In each pole of a changeover relay one contact travels between two fixed ones and has to make with either. The fixed contacts are domed, 2.2 mm across, and their faces stand 1.8 mm apart. When ours rests on one, at least 0.3 mm must stay open to the other.

It is carried by a spring blade 0.2 mm thick and 2.6 mm wide, through a 1.6 mm hole centred 1.3 mm from the blade's tip. The blade tilts by a few degrees as it moves. Duty is 3 A at 250 V AC, sometimes only a small signal, with about 0.1 N of contact force. We need eight million a year.

One rivet with a working face at each end serves both fixed contacts. It is fine silver with a gold finish, since 0.1 N won't break through tarnish on a small signal.

Each head stands 0.6 mm off the blade. With the 0.2 mm blade that makes 1.4 mm overall, so 1.8 − 1.4 = 0.4 mm stays open. Taller heads would wear longer, but they would eat into the gap.

Both heads are 2.2 mm across, like their partners, and domed by 0.2 mm, so they still meet near the middle when the blade tilts. The blank is cold headed with one head and a 1.5 mm shank, which enters the 1.6 mm hole freely and swells to fill it when riveted. The second head is formed when it is riveted through the blade, and the 0.3 mm shoulders clamp the blade from both sides.

The model, in CadQuery:

```python
"""Moving contact."""

import math

import cadquery as cq

CONTACT_D = 2.2
SHANK_D = 1.6
DOME = 0.2
MOVING_H = 0.6
BLADE_T = 0.2
head = MOVING_H
grip = BLADE_T

r, s = CONTACT_D / 2, SHANK_D / 2
dome_r = (r**2 + DOME**2) / (2 * DOME)
mid_drop = dome_r - math.sqrt(dome_r**2 - (r / 2) ** 2)  # dome's fall at half radius

result = (
    cq.Workplane("XZ")
    .moveTo(0, head)
    .threePointArc((r / 2, head - mid_drop), (r, head - DOME))
    .lineTo(r, 0)
    .lineTo(s, 0)
    .lineTo(s, -grip)
    .lineTo(r, -grip)
    .lineTo(r, -grip - head + DOME)
    .threePointArc((r / 2, -grip - head + mid_drop), (0, -grip - head))
    .close()
    .revolve(360, (0, 0, 0), (0, 1, 0))
)
```
